You have the upper half of an antenna tracker's base, 300 a year, for dry, dusty fields. Datum: the pan axis, heights from the base's underside, front at −y.

- Lower half: meets you at 28; 42 wide, rear radius 21, front at y −43. M2.5 screws from below at x ±18.3, y 3.7 and −28.5; 2.5 mm dowels at x ±18.3, y −12.5.
- Bearing: 24 x 5, from 45 up, with a 0.5 wave washer above it. A 17.4 mm flange turns from 50 to 54.5.
- Motor frame: 16.18 radius, 30.8 wide forward to y −30.5, bolted up at 39.5 by M2.5 at x ±12, y −15.2 and −26.5.
- Gears: 40 to 44.4; 31 mm on the axis, 13 mm at y −21, where an 8.5 mm hub rises to 47.6.
- Front panel: 49.5 high, M2.5 at x ±17.5, height 46; its boards, 30 wide, reach 44.5.
- The turning neck passes at 58.

Overturning load: 0.7 N m.

Bearing and motor frame must share one axis, or the gears' centre distance is lost. I mill the part from 6061 and cut the bearing seat and the frame's 16.2 mm radius pilot in one set-up from below. The turret follows in the second.

The seat is 5.5 deep, for bearing and washer. Above it an 18.4 mm throat leaves 0.5 mm round the turning flange, a dust gap that cannot rub. The gear room clears the wheel's rim by 0.7 mm and the pinion's sides by 0.8. Only the pinion's hub needs more height, so it has its own 10 mm pocket, with 1.3 mm of deck left over it.

Side walls of 5.5 mm, and 4.8 mm where they turn round the rear, keep over 1 mm of metal round the housing screws' threads. The deck lies level with the panel's top at 49.5. Behind it the turret rises to 56, 2 mm under the neck. Four kidney pockets, 3.5 deep, take out about 5 g, and the ribs between them tie the throat to the rim.

The part in build123d (millimetres):

```python
"""Upper housing."""

from build123d import *

PITCH = {1.6: 0.35, 2: 0.4, 2.5: 0.45, 3: 0.5, 6: 1, 6.35: 1.27, 15: 1}
edge_break = 0.3
base_r, base_front = 21, -43
seam_z, deck_z, turret_z = 28, 49.5, 56
deck_chamfer = 1.2
deck_chamfer_from = -16
room_r = 16.2
bay_half = 15.5
housing_screws = [(x, y) for x in (-18.3, 18.3) for y in (3.7, -28.5)]
housing_tap = 5.6
dowels = [(-18.3, -12.5), (18.3, -12.5)]
dowel_d = 2.5
dowel_depth = 3.5
dowel_press = 0.02
turret_fillet, rim_r, rib_z, rim_chamfer = 3.2, 19, 55, 0.5
kidney_r, kidney_width, kidney_span, kidney_z = 14.4, 6.8, 52, 51.5
shelf_z, ceiling_z, pinion_room_half, bay_y, bay_corner = 39.5, 45, 7.3, -30.5, 3.3
hub_room_d, hub_room_z, throat_d = 10, 48.2, 18.4
bearing_d = 24
bearing_width = 5
wave_height = 0.5
gear_module = 0.5
gear_teeth = 60
pinion_teeth = 24
motor_y = -gear_module * (gear_teeth + pinion_teeth) / 2
frame_screws = [(x, y) for x in (-12, 12) for y in (-15.2, -26.5)]
frame_tap = 4.6
panel_screws = [(x, y) for x in (-17.5, 17.5) for y in (3.5, 46)]
panel_tap = 6.5
UP = (Align.CENTER, Align.CENTER, Align.MIN)


def rod(at, d, length, way=(0, 0, 1), mode=Mode.ADD):
    with Locations(Plane(at, z_dir=way)):
        Cylinder(d / 2, length, align=UP, mode=mode)


def drill(points, d, depth, way=(0, 0, -1), point=False):
    for at in points:
        rod(at, d, depth, way, Mode.SUBTRACT)
        if point:
            with Locations(Plane(at, z_dir=way).offset(depth)):
                Cone(d / 2, 0, 0.18 * d, align=UP, mode=Mode.SUBTRACT)


def pilot_depth(m, depth):
    return depth + 2 * PITCH[m]


def tap(points, m, depth, way=(0, 0, -1)):
    """Blind threads, with the tap drill's hole under them."""
    drill(points, m, depth, way)
    drill(points, m - PITCH[m], pilot_depth(m, depth), way, point=True)


def sink(points, d, way=(0, 0, -1)):
    """90 degree countersinks, d across at the face."""
    for at in points:
        with Locations(Plane(at, z_dir=way)):
            Cone(d / 2, 0, d / 2, align=UP, mode=Mode.SUBTRACT)


def chamfer_run(start, end, r, up=(0, 0, 1)):
    """A chamfer between two points that ends in the cutter's cone, r from its axis at the face."""
    start, end = Vector(start), Vector(end)
    with BuildSketch(Plane(start, x_dir=(end - start).cross(Vector(up)).normalized(), z_dir=(end - start).normalized())) as vee:
        side = 1 if vee.workplanes[0].y_dir.dot(Vector(up)) < 0 else -1
        Polygon((-r, 0), (r, 0), (0, side * r), align=None)
    extrude(vee.sketch, amount=(end - start).length, dir=end - start, mode=Mode.SUBTRACT)
    sink([start, end], 2 * r, -Vector(up))


def span(x, y, corner=0, mode=Mode.ADD):
    """A rectangle between two x and two y, in the sketch that is being drawn."""
    with Locations((sum(x) / 2, sum(y) / 2)):
        if corner:
            RectangleRounded(abs(x[1] - x[0]), abs(y[1] - y[0]), corner, mode=mode)
        else:
            Rectangle(abs(x[1] - x[0]), abs(y[1] - y[0]), mode=mode)


def raise_(sketch, z0, z1, mode=Mode.ADD, plane=Plane.XY):
    extrude(plane.offset(z0) * sketch, amount=z1 - z0, dir=plane.z_dir, mode=mode)


def at_z(points, z):
    return [(x, y, z) for x, y in points]


def rim_at(part, z):
    return part.edges().filter_by_position(Axis.Z, z - 0.01, z + 0.01).filter_by(lambda e: e.bounding_box().size.Z < 0.01)


def base_outline():
    with BuildSketch() as outline:
        Circle(base_r)
        span((-base_r, base_r), (base_front, 0))
    return outline.sketch


def room_outline():
    """The room inside, open toward the panel."""
    with BuildSketch() as room:
        Circle(room_r)
        span((-bay_half, bay_half), (base_front - 12, 0))
    return room.sketch


def panel_screw_holes(upper):
    return [(x, base_front, z) for x, z in panel_screws if (z > seam_z) == upper]


def gear_room_outline():
    with BuildSketch() as room:
        span((-bay_half, bay_half), (base_front - 12, bay_y), bay_corner)
        span((-pinion_room_half, pinion_room_half), (bay_y - 1, 0))
        Circle(room_r)
    return room.sketch


def kidney_pocket():
    with BuildSketch() as pocket:
        SlotArc(Edge.make_circle(kidney_r, start_angle=45 - kidney_span / 2, end_angle=45 + kidney_span / 2), kidney_width)
    return pocket.sketch


deck_chamfer_runs = [((x, deck_chamfer_from - 1), (x, base_front - 5)) for x in (-base_r - 1, base_r + 1)]  # the cutter's axis, one millimetre outside the edge

with BuildPart() as housing:
    raise_(base_outline(), seam_z, turret_z)
    with BuildSketch(Plane.XZ):  # the deck in front of the turret, with its blend
        span((base_r, -2 * base_front), (deck_z, 2 * turret_z), turret_fillet)
    revolve(axis=Axis((0, 0, 0), (0, 0, -1)), revolution_arc=180, mode=Mode.SUBTRACT)
    drill([(0, 0, turret_z)], 2 * rim_r, turret_z - rib_z)
    chamfer(rim_at(housing, turret_z), rim_chamfer)
    with BuildSketch(Plane.XY.offset(rib_z)):
        with PolarLocations(0, 4):
            add(kidney_pocket())
    extrude(amount=kidney_z - rib_z, mode=Mode.SUBTRACT)
    for run in deck_chamfer_runs:
        chamfer_run(*at_z(run, deck_z), deck_chamfer + 1)
    raise_(room_outline(), seam_z, shelf_z, Mode.SUBTRACT)
    raise_(gear_room_outline(), shelf_z, ceiling_z, Mode.SUBTRACT)
    rod((0, motor_y, ceiling_z), hub_room_d, hub_room_z - ceiling_z, mode=Mode.SUBTRACT)
    rod((0, 0, ceiling_z), bearing_d, bearing_width + wave_height, mode=Mode.SUBTRACT)
    drill([(0, 0, rib_z)], throat_d, rib_z - ceiling_z)
    with Locations((0, 0, ceiling_z)):
        Cone(bearing_d / 2 + edge_break, bearing_d / 2, edge_break, align=UP, mode=Mode.SUBTRACT)
    tap(at_z(housing_screws, seam_z), 2.5, housing_tap, (0, 0, 1))
    tap(at_z(frame_screws, shelf_z), 2.5, frame_tap, (0, 0, 1))
    drill(at_z(dowels, seam_z), dowel_d - dowel_press, dowel_depth, (0, 0, 1))
    drill(at_z(dowels, seam_z), dowel_d - 0.2, dowel_depth + 0.7, (0, 0, 1), point=True)
    tap(panel_screw_holes(True), 2.5, panel_tap, (0, 1, 0))

result = housing.part
```
